Hood and carrying handle of a pool robot turn on one common axis at its rear, and this part is that axis. Measured from the middle of the robot, each side has plates of the base with 8.2 mm holes at 92 to 96, 141 to 144 and 158 to 161 mm, a hood lug with an 8.3 mm bore at its narrowest at 96 to 116 mm, and a handle eye centred at 131.5 mm, with a bush whose bore is 8.2 mm at its narrowest. The worst lift puts all 200 N on one eye; the part stays in chlorinated or salted water for years, must come out with hand tools, and is needed 30,000 times a year.

A single straight rod lines up both sides, which two short pins in a moulded base would not do as well. The holes call for 8 mm. The loaded eye lies between plates 49 mm apart, so the moment is 200 x 37.6 x 11.2 / 48.8 = 1,730 N mm and the stress 34 MPa, little for stainless steel. A 6 mm rod would carry the load too, but would leave only 1 mm of wall round an M4 thread.

I take 316 for the salt and chlorine. Drawn bar already has the diameter, so it is only sawn a millimetre over length and then faced at both ends to 322 mm, flush with the outer plates. Each end has an M4 thread 11 mm deep, for a screw and washer that keep the shaft in. Chamfers of 0.6 mm lead it through ten holes and bores in a row.

The part in CadQuery (millimetres):

```python
"""Hinge shaft."""

import cadquery as cq

HINGE_D = 8
HINGE_HALF = 161
SHAFT_TAP, SHAFT_DRILL, SHAFT_CHAMFER = 11, 14, 0.6

shaft = (
    cq.Workplane("YZ", origin=(-HINGE_HALF, 0, 0))
    .circle(HINGE_D / 2)
    .extrude(2 * HINGE_HALF)
    .edges("%CIRCLE")
    .chamfer(SHAFT_CHAMFER)
)

# M4 for the end screws
tap = (
    cq.Workplane("XY")
    .polyline([
        (HINGE_HALF, 0),
        (HINGE_HALF, 2),
        (HINGE_HALF - SHAFT_TAP, 2),
        (HINGE_HALF - SHAFT_TAP, 1.65),
        (HINGE_HALF - SHAFT_DRILL, 1.65),
        (HINGE_HALF - SHAFT_DRILL - 1, 0),
    ])
    .close()
    .revolve(360, (0, 0, 0), (1, 0, 0))
)

result = shaft.cut(tap).cut(tap.mirror("YZ"))
```
